The shoulder turns on a robot's base and carries the drive that lifts the arm. Origin: the base axis, at the face of the base drive's output ring. Dimensions in mm.

That ring has a 118 pilot, twelve M8 threads on a 100 circle and a 4 mm pin at radius 50 and 15°, standing 4 proud. Keep its middle 76 open for cables. A fixed steel rim, 158 across, surrounds it up to z = -9.5, its inner step and screw heads up to -3; a 158 × 162 × 3 seal must run on it. The base ends at z = -17.

The lifting drive's axis is level, along y, through x = 100, z = 94. It seats at y = 114, facing +y, with a 158 flange, a 136 spigot 19 long, twelve M6 on a 147 circle and a 4 mm pin at x = 29, z = 113. Its tail reaches 138 behind the seat, with plugs behind that. The arm starts at y = 133. Each drive peaks at 573 N m. Splash-proof, 300 a year.

Two drives at right angles need two bored mouths in one stiff shell. I cast an upright column, 170 across, that runs into a level barrel of 174, with a 16 mm blend between them and walls of about 6. The inside is wider than its openings, so it is a sand casting in A356 with a core.

Twelve M8 screws through a 12 mm floor hold it to the ring: 12 × 17 kN × 50 mm × 0.15 = 1530 N m by friction, against 573. The pilot centres it, and the pin sits in a radial slot so that the two don't fight.

Those screws must be reached from above. The top is cut at 20° and has a 126 opening, which clears the screw heads' outer circle of 113. The barrel ends at y = -100 with a 138 opening, 76 mm behind the drive's tail, for plugs and cable bends. Both openings also hold core prints.

The model, in CadQuery:

```python
"""Shoulder. Here z = 0 is the underside of the base, 214 below the face of the base drive's output ring."""

import math
import cadquery as cq

J2_AHEAD, J2_HIGH = 100, 308
SEAM1 = 197
SEAM2 = 132
GAP = 1  # between two links
CLOCK = 90  # how the cartridge is turned in its casting, where a dowel holds it
PITCH = {4: 0.7, 6: 1}
CORE = {4: 3.3, 6: 5}
CLEAR = {8: 9}
HEAD = {8: 13}
TIGHT = 0.01
LEAD_IN = 0.5
CAP_THREAD = 8.2
COLUMN_R = 85
BARREL_R, BARREL_BACK, SHOULDER_BLEND = 87, -100, 16
SHOULDER_WALL = 6
LID_Z = 367
LID_SLOPE = 20
LID_HOLE_D, LID_HOLE_X, RIM = 126, -5, 12
LID_SCREWS = [(-82, 0), *[(x, s * y) for x, y in ((-61, 51), (-7, 76), (71, 34)) for s in (-1, 1)]]
MARK_W, MARK_L, MARK_DEEP = 3, 9, 1  # zero marks
JOINT_SEAL_W, JOINT_SEAL_SECTION = 3, 2
HUB_OUT = 3
RING_PLAY = 0.6
DOWEL_D = 4
DOWEL_IN = 6
DOWEL_SEAT = DOWEL_D - 2 * TIGHT
DOWEL_SLOT = 5
SLOT_DEEP = 6

# The large cartridge. z runs toward the output, from the face that seats on the casting.
BOLT, BOLT_L = 6, 35
# crossed roller bearing and its seat
RING_OD, RING_W, RING_PCD, RING_N = 158, 22, 147, 12
FLANGE, PILOT, PILOT_L, SINK = 10, 136, 20, 18
# output
HUB_D, OUT_PCD, OUT_N, OUT_BOLT, FLOOR, WINDOW = 118, 100, 12, 8, 12, 76

RING_TOP = FLANGE + RING_W
RING_SEAT = RING_TOP - BOLT - 0.5
SEAL_Z = RING_SEAT - 3
OUT = RING_TOP + HUB_OUT
SEAL_SEAT = RING_OD + 2 * JOINT_SEAL_SECTION
DOWEL_ANGLE = 180 / OUT_N
BACK_R = (OUT_PCD + HEAD[OUT_BOLT]) / 2 + 1
MOUNT_THREAD = BOLT_L - RING_SEAT + 1.5

# the turned cap on the back of the barrel
CAP_D, CAP_HOLE, CAP_N, CAP_M = 170, 138, 6, 4


def ring(r, n, start=0):
    """n points on a circle."""
    return [(r * math.cos(a), r * math.sin(a)) for a in (math.radians(start + 360 * k / n) for k in range(n))]


def slope(degrees):
    return math.tan(math.radians(degrees))


def along_y(x=0, y=0, z=0, way=1):
    return cq.Plane((x, y, z), (1, 0, 0), (0, way, 0))


def level(z, up=1):
    return cq.Plane((0, 0, z), (1, 0, 0), (0, 0, up))


def lathe(profile, plane=level(0)):
    """A body of revolution about the plane's normal, from corners (r, z) or (r, z, corner radius)."""
    section = cq.Sketch().polygon([c[:2] for c in (*profile, profile[0])])
    for x, y, radius in (c for c in profile if len(c) > 2):
        section = section.vertices(cq.selectors.NearestToPointSelector((x, y, 0))).fillet(radius).reset()
    return (
        cq.Workplane(cq.Plane(plane.origin, plane.xDir, plane.yDir * -1))
        .placeSketch(section)
        .revolve(360, (0, 0, 0), (0, 1, 0))
    )


def above(plane, offset=0, reach=900):
    """All that lies on the plane's upper side."""
    return cq.Workplane(plane).workplane(offset=offset).box(2 * reach, 2 * reach, reach, centered=(True, True, False))


def drilled(body, plane, points, d, deep):
    return body.copyWorkplane(cq.Workplane(plane)).pushPoints(points).hole(d, deep)


def tapped(body, plane, points, m, thread):
    deep = thread + 1.5 * PITCH[m] + 0.3
    return body.copyWorkplane(cq.Workplane(plane)).pushPoints(points).cboreHole(CORE[m], m, thread, deep)


SEAT1_Z = SEAM1 - SINK
SEAT2_Y = SEAM2 - SINK
SEAT1 = level(SEAT1_Z)
SEAT2 = along_y(J2_AHEAD, SEAT2_Y, J2_HIGH)
LID_TILT = math.radians(LID_SLOPE)
LID = cq.Plane((0, 0, LID_Z), (math.cos(LID_TILT), 0, math.sin(LID_TILT)), (-math.sin(LID_TILT), 0, math.cos(LID_TILT)))
SHOULDER_BACK = along_y(J2_AHEAD, BARREL_BACK, J2_HIGH, -1)


def link_mouth(body, back=3):
    """back: how far the face under the screw heads is cut free."""
    # seat of the joint seal, skirt over the bearing, pilot on its inner ring, and the window for the cables
    r, p, mouth, step = (RING_OD + RING_PLAY) / 2, HUB_D / 2, SINK + GAP, RING_TOP + 0.5
    seat, stop, top = SEAL_SEAT / 2, SEAL_Z + JOINT_SEAL_W / 2, OUT + FLOOR
    body = body.cut(lathe([
        (0, SINK), (seat + LEAD_IN, SINK), (seat + LEAD_IN, mouth), (seat, mouth + LEAD_IN), (seat, stop), (r, stop), (r, step),
        (p + LEAD_IN, step), (p, step + LEAD_IN), (p, OUT), (WINDOW / 2, OUT),
        (WINDOW / 2, top), (BACK_R, top), (BACK_R, top + back), (0, top + back),
    ], SEAT1))
    body = drilled(body, level(SEAT1_Z + top), ring(OUT_PCD / 2, OUT_N), CLEAR[OUT_BOLT], FLOOR)
    # The pilot centres the link; the dowel only clocks it, in a slot that points at the axis.
    slot = (
        cq.Workplane(level(SEAT1_Z + OUT + SLOT_DEEP))
        .pushPoints(ring(OUT_PCD / 2, 1, DOWEL_ANGLE))
        .slot2D(DOWEL_SLOT, DOWEL_D, DOWEL_ANGLE)
        .extrude(-SLOT_DEEP)
    )
    return body.cut(slot)


def housing_mouth(body):
    """The turned-out form of the mouth that takes a cartridge."""
    r, p = RING_OD / 2 + 0.5, PILOT / 2
    body = body.cut(lathe([
        (0, -PILOT_L - 3), (p, -PILOT_L - 3), (p, -LEAD_IN), (p + LEAD_IN, 0), (r, 0), (r, SINK + 1), (0, SINK + 1),
    ], SEAT2))
    body = tapped(body, SEAT2, ring(RING_PCD / 2, RING_N), BOLT, MOUNT_THREAD)
    return drilled(body, SEAT2, ring(RING_PCD / 2, 1, CLOCK + 90 + 180 / RING_N), DOWEL_SEAT, DOWEL_IN)


def housing_throat(r):
    """Corners of a cored room of radius r, from behind the seat's ring to its cored bore."""
    bore = PILOT / 2 - 2
    return [(r, -PILOT_L - 0.6 * (r - bore), 4), (bore, -PILOT_L), (bore, 0)]


def shoulder_skin():
    column = lathe(
        [(0, SEAM1 - 20), (COLUMN_R, SEAM1 - 20), (COLUMN_R, LID_Z + 70), (0, LID_Z + 70)],
        cq.Plane((0, 0, 0), (0, -1, 0), (0, 0, 1)),
    )
    barrel = lathe(
        [(0, -SEAM2), (BARREL_R + SEAM2 * slope(1), -SEAM2), (BARREL_R - (SEAM2 + 9) * slope(1), SEAM2 + 9), (0, SEAM2 + 9)],
        along_y(J2_AHEAD, 0, J2_HIGH),
    )
    # the blend runs along the curve in which column and barrel meet
    skin = column.union(barrel).edges("(not %LINE) and (not %CIRCLE)").fillet(SHOULDER_BLEND)
    for face in (along_y(way=-1), LID, level(J2_HIGH + BARREL_R + 1)):
        skin = skin.cut(above(face))
    skin = skin.mirror("XZ", union=True)
    for face in (along_y(0, SEAM2), SHOULDER_BACK, level(SEAM1 + GAP, -1)):
        skin = skin.cut(above(face))
    return skin


def shoulder_room():
    floor, r = SEAT1_Z + OUT + FLOOR + 1.5, COLUMN_R - SHOULDER_WALL
    back = BARREL_BACK - SEAT2_Y
    column = lathe([(0, floor), (r, floor, 6), (r, LID_Z + 50), (0, LID_Z + 50)]).cut(above(LID, -RIM))
    barrel = lathe([
        (0, back), (CAP_HOLE / 2, back), (CAP_HOLE / 2, back + RIM), (r, back + RIM, 4), (r + 1.5, -SEAT2_Y),
        *housing_throat(r + 0.3), (0, 0),
    ], SEAT2)
    lid_hole = (
        cq.Workplane("XY", origin=(LID_HOLE_X, 0, J2_HIGH))
        .circle(LID_HOLE_D / 2)
        .extrude(LID_Z + 32 - J2_HIGH)
    )
    return column.union(barrel).union(lid_hole)


shoulder = shoulder_skin().cut(shoulder_room())
shoulder = link_mouth(shoulder)
shoulder = housing_mouth(shoulder)
shoulder = tapped(shoulder, LID, LID_SCREWS, 4, CAP_THREAD)
shoulder = tapped(shoulder, SHOULDER_BACK, ring(CAP_D / 2 - 2 * CAP_M - 1, CAP_N, 180 / CAP_N), CAP_M, CAP_THREAD)
mark = (
    cq.Workplane(along_y(0, COLUMN_R - MARK_DEEP, SEAM1 + GAP))
    .slot2D(2 * MARK_L, MARK_W, 90)
    .extrude(3 * MARK_DEEP)
)

result = shoulder.cut(mark)
```
